A coreless motor drives a toy drone's rotor gear through this small pinion. Datum: the tip of the motor's shaft, z = 0, with z toward the motor.

The shaft is 1 mm in diameter and stands 5.2 mm out of the motor's face, whose bush takes the last 0.5 mm. The gear has 60 teeth, module 0.4, 20°, profile shift −0.3 and an acetal rim from z 1 to z 3; the centres are 13.84 mm apart. We want a ratio of 6.67 to 1. The motor is later pushed into its sleeve with the pinion already on, and the pinion must pass the 5.2 mm hole in the sleeve's floor.

The torque is 0.85 mN·m rated and 2 at peak, and speed reaches 50,000 rpm unloaded. The pinion is pressed on and nothing else holds it, so it must still grip when warm and damp. 400,000 a year.

The ratio fixes nine teeth. That few would be badly undercut, so I shift the profile by +0.3, which thickens their roots. The tip diameter becomes 4.64 mm and still passes the 5.2 mm hole.

I mould it in nylon, PA6: it is tough in small teeth, and runs better against acetal than acetal does against itself. At peak the tooth force is 2 / 1.8 = 1.1 N.

The press fit is the critical part. The bore is 0.94 mm on a 1 mm shaft, and must be gauged to 0.03 either way, so the loosest pinion still starts 0.03 mm tight. The wall between bore and tooth root is 0.95 mm. The pinion is 4 mm long, twice the gear's face. That gives the bore more grip and covers the gear by 1 mm on each side, well over the end float of 0.2 mm each way. Both ends of the bore are chamfered, so either end can go on first.

CAD program (FreeCAD, mm):

```python
"""Pinion. 9 teeth, for a 1 mm motor shaft"""

import math
import FreeCAD as App
import Part
from FreeCAD import Vector

MODULE = 0.4
PINION_Z = 9
SHIFT = 0.3
PRESSURE = 20
PINION_W = 4
PINION_BORE = 0.94
LEAD_IN = 0.3


def tan(degrees):
    return math.tan(math.radians(degrees))


def polar(radius, degrees):
    return Vector(radius * math.cos(math.radians(degrees)), radius * math.sin(math.radians(degrees)), 0)


def spur(teeth, shift, thinning):
    """The outline of an involute spur gear, with a tooth on +x."""
    pitch = MODULE * teeth / 2
    base, tip, root = pitch * math.cos(math.radians(PRESSURE)), pitch + MODULE * (1 + shift), pitch - MODULE * (1.25 - shift)
    involute = lambda r: math.sqrt((r / base) ** 2 - 1) - math.acos(base / r)
    thick = MODULE * (math.pi / 2 + 2 * shift * tan(PRESSURE)) - thinning
    half = lambda r: math.degrees(thick / 2 / pitch + involute(pitch) - involute(max(r, base)))
    low, edges = max(base, root), []
    for k in range(teeth):
        at = lambda r, side, k=k: polar(r, 360 * k / teeth + side * half(r))
        if root < base:
            edges.append(Part.LineSegment(at(root, -1), at(base, -1)).toShape())
        edges.append(Part.Arc(*[at(r, -1) for r in (low, (low + tip) / 2, tip)]).toShape())
        edges.append(Part.LineSegment(at(tip, -1), at(tip, 1)).toShape())
        edges.append(Part.Arc(*[at(r, 1) for r in (tip, (low + tip) / 2, low)]).toShape())
        if root < base:
            edges.append(Part.LineSegment(at(base, 1), at(root, 1)).toShape())
        edges.append(Part.LineSegment(at(root, 1), at(root, -1, k + 1)).toShape())
    return Part.Face(Part.Wire(edges))


pinion = spur(PINION_Z, SHIFT, 0).extrude(Vector(0, 0, PINION_W))
pinion = pinion.cut(Part.makeCylinder(PINION_BORE / 2, PINION_W + 2, Vector(0, 0, -1)))
rims = [e for e in pinion.Edges if isinstance(e.Curve, Part.Circle) and abs(e.Curve.Radius - PINION_BORE / 2) < 1e-6]
result = pinion.makeChamfer(LEAD_IN / 2, rims)

Part.show(result)
```
